Three screws in the top of a spectrophotometer's wavelength knob need a cover that a technician can pry off with a small screwdriver at each lamp change and press on again by hand. The knob offers a round seat, 38 mm across and 2 mm deep, and below it a web with two opposite slots, each 4.3 mm wide and reaching from 13.55 to 16.05 mm from the axis; the web's underside, where something can catch, is 6 mm below the seat, with 5.7 mm free beneath it outside a 26 mm hub. Screw heads come within 1.1 mm of the seat's level, and midway between the slots the seat's ledge is cut away over 5 mm for a blade. We build 3,000 instruments a year, with one cover each, for rooms at 5 to 35 °C.

It has to hold without screws and still come off undamaged, so I mould a disc with two snap hooks in ABS. The disc is 37.2 mm across, which leaves 0.4 mm all round in the seat, and 2 mm thick, flush with the knob's top.

The hooks are 4 mm wide and 1.1 mm thick. Their barbs stand out 0.45 mm and overlap the slot's edge by 0.4 mm. Bending a hook that far over 6.45 mm strains its root by 1.5 x 1.1 x 0.4 / 6.45² = 1.6 %, which is to be tested. That sum leaves out the corners where hook and disc meet: sharp ones would raise the strain there well above 1.6 % and could start a crack. So each hook's root has a radius of 0.5 mm on its inner and outer faces, for which the knob leaves room. Some of the rise remains, and the radius stiffens the root: at worst the hook bends over only 5.95 mm, which makes the sum 1.5 x 1.1 x 0.4 / 5.95² = 1.9 %. The test has to cover both. The catching faces slope at 45 degrees, so a firm lift releases them, and the tips taper to lead in. Slides in the mould form the barbs.

Midway between the hooks the edge has a notch 4 mm wide. It cuts 1.2 mm into the top and 2.8 mm into the underside, so a blade finds a lip to lift.

The part in build123d (millimetres):

```python
"""Knob cap."""

from math import radians, tan
from build123d import *

def slope(angle):
    return tan(radians(angle))


CUT = Mode.SUBTRACT
RIGHT = Vector(1, 0, 0)
UP = Vector(0, 0, 1)
KNOB_Z = 126
KNOB_H = 20
CAP_D = 38
CAP_T = 2
WEB_Z, HOOK_R, HOOK_W, PRY_W = 138, 16, 4, 4
ROOT_R, OVERLAP = 0.5, 0.01  # radius at the hooks' roots, and how far it runs into the disc to fuse cleanly


def block(x, y, length, width, z0, z1, draft=0.0, radius=0.0):
    """A block of this size at z0 that narrows by draft toward z1."""
    if draft < 0:
        more = abs(z1 - z0) * slope(-draft)
        return block(x, y, length + 2 * more, width + 2 * more, z1, z0, -draft, radius and radius + more)
    with BuildPart() as part:
        with BuildSketch(Plane((x, y, z0), RIGHT, UP * (z1 - z0))):
            if radius:
                RectangleRounded(length, width, radius)
            else:
                Rectangle(length, width)
        extrude(amount=abs(z1 - z0), taper=draft)
    return part.part


def outline(*corners):
    """A face through corners (u, v) or (u, v, radius)."""
    with BuildSketch() as sketch:
        with BuildLine():
            Polyline([c[:2] for c in corners], close=True)
        make_face()
        for u, v, radius in (c for c in corners if len(c) == 3):
            fillet(sketch.vertices().sort_by_distance((u, v, 0))[0], radius)
    return sketch.sketch


def turned(*corners):
    """A solid of revolution through corners (r, z)."""
    with BuildPart() as part:
        with BuildSketch(Plane.XZ):
            add(outline(*corners))
        revolve(axis=Axis.Z)
    return part.part


def prism(plane, width, *corners):
    """An outline on a plane, drawn out evenly to both sides."""
    with BuildPart() as part:
        with BuildSketch(plane):
            add(outline(*corners))
        extrude(amount=width / 2, both=True)
    return part.part


catch = WEB_Z - (KNOB_Z + KNOB_H - CAP_T)
foot = [(-1.1 - 2 * ROOT_R, OVERLAP), (-1.1 - 2 * ROOT_R, ROOT_R), (2 * ROOT_R, ROOT_R), (2 * ROOT_R, OVERLAP)]  # lies inside the disc
hook = [*foot, (0, OVERLAP, ROOT_R), (0, catch), (0.45, catch - 0.45), (-0.3, catch - 2.5), (-0.9, catch - 2.5), (-1.1, OVERLAP, ROOT_R)]
with BuildPart() as part:
    with PolarLocations(HOOK_R, 2):  # snap hooks, ramped so that the cap pries off
        add(prism(Plane.XZ, 2 * HOOK_W, *hook))
    add(block(0, 0, CAP_D, HOOK_W, ROOT_R, 2 * catch, 1), mode=Mode.INTERSECT)
    add(turned((0, 0), (CAP_D / 2 - 0.4, 0), (CAP_D / 2 - 0.4, CAP_T, 0.3), (0, CAP_T)))
    with Locations((0, CAP_D / 2)):  # pry notch, undercut for a blade
        add(prism(Plane.YZ, PRY_W, (0, 0), (0, CAP_T), (-1.6, CAP_T), (-1.6, 1.1), (-3.2, 0)), mode=CUT)

result = part.part
```
